Design the rigid body of a robotic mower's drive wheel. Datum: its axis, and the wheel's inner face (0, outward positive).

- Hub: a steel disc 40 mm across and 8 mm thick, outer face at +22.5, with three M4 threads on a 28 mm circle. A 15 mm washer and a screw stand out of its middle to +29.5.
- Tread: soft, 245 mm across and 35 mm wide, shot round the part in a second mould.
- Inner cover: a disc 214.4 mm across from +0.5 to +3.5, with a lip to +6.5 at its edge, welded in.
- Cap: 113.6 mm across. Its skirt stands at +25.5 and has an inward bead, 105.4 mm in bore, at +31.2 to +32.1. It must snap on and come off for service.
- Load: 40 N of weight, 8.1 N m peak torque.
- Mud, water, sun, frost. 200,000 a year.

PP-GF30 is stiff, light and indifferent to water, and it moulds in one shot.

The rim is 221 mm across and 3.2 mm thick, which leaves 12 mm of depth for the tread and its lugs. The outer face dips to a dish whose 3 mm floor lies on the hub. Three 4.4 mm holes take the M4 screws; peak torque puts 8.1 N m / (3 x 14 mm) = 193 N on each. A 16.4 mm middle hole clears the washer, and a ring behind the floor centres the wheel on the hub with 0.19 mm of play a side.

Ten ribs, 2 to 2.5 mm thick, tie that ring to the rim. They stop at +6.5, where the cover's lip ends.

Five hooks on the dish hold the cap, each catching its bead by 0.4 mm. A window through the floor under each hook lets the mould's core form the barb, so no slide is needed. Four shallow slots mark the face.

CAD program (CadQuery, mm):

```python
"""Wheel."""

import cadquery as cq

FAR = 400  # beyond any piece
WHEEL_X, WHEEL_W = 155, 35  # inner face, from the mower's centre line (as CAP_X is); width
FACE_R = 95
TROUGH_R = 69
RIM_R = 110.5
FACE_SLOTS = 4
CAP_X = 192
DISH_W, HUB_R, HUB_SCREW_R = 25.5, 20, 14  # floor of the dish under the cap, from the inner face
CATCH_R = 53
HOOKS = 5
HOOK_W = 8
WHEEL_RIBS, WHEEL_BACK = 10, (0.5, 3.5)  # the cover on the inner side: from, to


def spun(points):
    """A half section (r, z) revolved about z."""
    return cq.Workplane("XZ").polyline(points).close().revolve(360, (0, 0, 0), (0, 1, 0))


WHEEL_WALL, RIM_W = 3.5, (2.5, WHEEL_W - 3)


def wheel_face():
    """The wheel's outside, from the dish to the rim."""
    return [(TROUGH_R - 8, DISH_W), (TROUGH_R, WHEEL_W), (FACE_R, WHEEL_W), (FACE_R + 0.1, RIM_W[1]), (RIM_R - 0.3, RIM_W[1]), (RIM_R, RIM_W[0])]


HOOK_TOP = CAP_X - WHEEL_X - 2.6


def at_hooks(points):
    """Short arcs of a section (r, z), one between every second pair of ribs."""
    sector = cq.Workplane("XY").box(FAR, HOOK_W, FAR, centered=(False, True, False))
    arc = spun(points).intersect(sector, clean=True)
    return [arc.rotate((0, 0, 0), (0, 0, 1), 180 / WHEEL_RIBS + 360 * k / HOOKS) for k in range(HOOKS)]


def hook_windows():
    """The openings under the hooks' barbs."""
    return at_hooks([(CATCH_R - 0.55, DISH_W - 5), (CATCH_R + 1, DISH_W - 5), (CATCH_R + 0.8, HOOK_TOP - 1.5), (CATCH_R + 0.1, HOOK_TOP - 1.5), (CATCH_R + 0.1, HOOK_TOP - 1.7), (CATCH_R - 0.4, HOOK_TOP - 2.2)])


t, seat = WHEEL_WALL, DISH_W - 3
inside = [(RIM_R - t + 0.3, RIM_W[0]), (RIM_R - t, RIM_W[1] - t), (FACE_R - t, RIM_W[1] - t), (FACE_R - t - 0.1, WHEEL_W - t), (TROUGH_R + 1.6, WHEEL_W - t), (TROUGH_R - 6, seat), (8.2, seat)]
hook = [(CATCH_R - 1.8, DISH_W - 1), (CATCH_R + 0.1, DISH_W - 1), (CATCH_R + 0.1, HOOK_TOP - 1.2), (CATCH_R - 0.7, HOOK_TOP), (CATCH_R - 1.5, HOOK_TOP)]
foot = WHEEL_BACK[1] + 3
web = [(HUB_R + 1.5, 16), (HUB_R + 4, 16), (HUB_R + 12, foot), (RIM_R - 2, foot), (RIM_R - 2, RIM_W[1] - 2), (FACE_R - 2, RIM_W[1] - 2), (FACE_R - 2, WHEEL_W - 2), (TROUGH_R + 1, WHEEL_W - 2),
       (TROUGH_R - 7, seat + 1.5), (HUB_R + 1.5, seat + 1.5)]
rib_taper = cq.Workplane("YZ").polyline([(-0.95, 0), (0.95, 0), (1.3, WHEEL_W), (-1.3, WHEEL_W)]).close().extrude(FAR, both=True)
rib = cq.Workplane("XZ", origin=(0, 2, 0)).polyline(web).close().extrude(4).intersect(rib_taper)

wheel = spun([(8.2, DISH_W), *wheel_face(), *inside])
for piece in at_hooks(hook):
    wheel = wheel.union(piece)
for window in hook_windows():
    wheel = wheel.cut(window)
wheel = wheel.union(spun([(HUB_R + 0.5, 15), (HUB_R + 2.8, 15), (HUB_R + 3, seat + 1), (HUB_R + 0.15, seat + 1)]))  # pilot for the hub
for k in range(WHEEL_RIBS):
    wheel = wheel.union(rib.rotate((0, 0, 0), (0, 0, 1), 360 * k / WHEEL_RIBS))

slot_from, slot_to = TROUGH_R + 3, FACE_R - 1.5
face_slots = (
    cq.Workplane("XY", origin=(0, 0, WHEEL_W - 1))
    .polarArray((slot_from + slot_to) / 2, 45, 360, FACE_SLOTS)
    .rect(slot_to - slot_from, 2)
    .extrude(2)
)
screw_holes = (
    cq.Workplane("XY", origin=(0, 0, seat - 1))
    .polarArray(HUB_SCREW_R, 180, 360, 3)
    .circle(4.4 / 2)
    .extrude(DISH_W + 1 - (seat - 1))
)

result = wheel.cut(face_slots).cut(screw_holes)
```
